Wanted: the plate that carries a press drive on the front face of a 50 mm square upright. Datum is the centre of the clamping place on that face, x toward the machine's middle and y up.

A loose plate behind the tube sends four M8 screws forward, at (±29.5, ±24), with 8 mm of thread to spare for your part. The drive lies in front, with M8 threads at (-57, 19.3), (-35.5, 1.3), (-26.1, 56.1) and (-4.7, 38.1). A ledge on the tube, 30 mm long and centred, has its top at y = -39; the drive should rest there before it is clamped.

The drive pushes back with 1.87 kN, up and toward the middle at 40° from the upright, 60 mm in front of the tube. 40 a year of this hand.

I use 10 mm S235 plate, laser cut, then drilled and tapped in a jig. The clamp screws need 8 mm of thread, and 10 mm gives it without nuts.

The drive's screws have to go in from the tube side, and the one at (-4.7, 38.1) has its head right against the tube. So all four holes are countersunk to 17.9 mm on that side and the heads sit flush.

The push acts about 50 mm in front of the plate and tries to peel the drive off. Over the 48 mm screw pitch that is 1.9 kN on one pair. Even if the whole pull sat at the outermost screw, 27.5 mm outside the clamp, it would spread at 45° over 55 mm of plate, less the 8 mm clamp hole. Those 47 mm would see about 68 MPa, and S235 yields at 235 MPa.

The bottom edge is straight at y = -39 to stand on the ledge. The lower outer corner, which carries no screw, is cut off.

CAD program (CadQuery, mm):

```python
"""Drive mount left."""

import cadquery as cq

DOWN = (0, 0, -1)
FRONT = (0, -1, 0)
INWARD = (1, 0, 0)
CLEAR = {3: 3.4, 4: 4.5, 5: 5.5, 6: 6.6, 8: 9, 10: 11}
BASE_L = 940
TUBE = 50
UPRIGHT_X = (BASE_L - TUBE) / 2
UPRIGHT_Y = 245
CLAMP_PITCH = (59, 48)
SADDLE_T = 10
SLIDE_AT = (302, 160.5, 1351)
SLIDE_ANGLE = 40
HOUSING_Z = 138
BLOCK = (132, 92, 73)
BLOCK_SCREWS = (28, 48)
MOUNT_CLAMP_Z, MOUNT_OUTLINE = 1456, ((-25, -39), (44, -39), (44, 74), (-80, 74), (-80, 7))


def spot(place, *point):
    return (place * cq.Location(point)).toTuple()[0]


def corners(w, h, x=0, y=0):
    return [(x + i * w / 2, y + j * h / 2) for j in (-1, 1) for i in (-1, 1)]


SLIDE = cq.Location(SLIDE_AT, (0, 1, 0), SLIDE_ANGLE)
MOUNT = cq.Location(cq.Plane((UPRIGHT_X, UPRIGHT_Y - TUBE / 2, MOUNT_CLAMP_Z), INWARD, FRONT))

CLAMP_SCREWS = corners(*CLAMP_PITCH)
MOUNT_SCREWS = corners(*BLOCK_SCREWS, 0, BLOCK[2] / 2)
MOUNT_SEATS = [spot(MOUNT.inverse * SLIDE, x, 0, HOUSING_Z + z) for x, z in MOUNT_SCREWS]


def make_drive_mount_left():
    underside = cq.Workplane(cq.Plane((0, 0, 0), INWARD, DOWN))  # its y points to -Y
    return (
        cq.Workplane("XY")
        .polyline(MOUNT_OUTLINE)
        .close()
        .extrude(SADDLE_T)
        .edges("|Z")
        .fillet(6)
        # M8 threads, at their major diameter
        .copyWorkplane(cq.Workplane("XY", origin=(0, 0, SADDLE_T)))
        .pushPoints(CLAMP_SCREWS)
        .hole(8)
        # countersunk from below
        .copyWorkplane(underside)
        .pushPoints([(x, -y) for x, y, _ in MOUNT_SEATS])
        .cskHole(CLEAR[8], 17.92, 90)
    )


result = make_drive_mount_left()
```
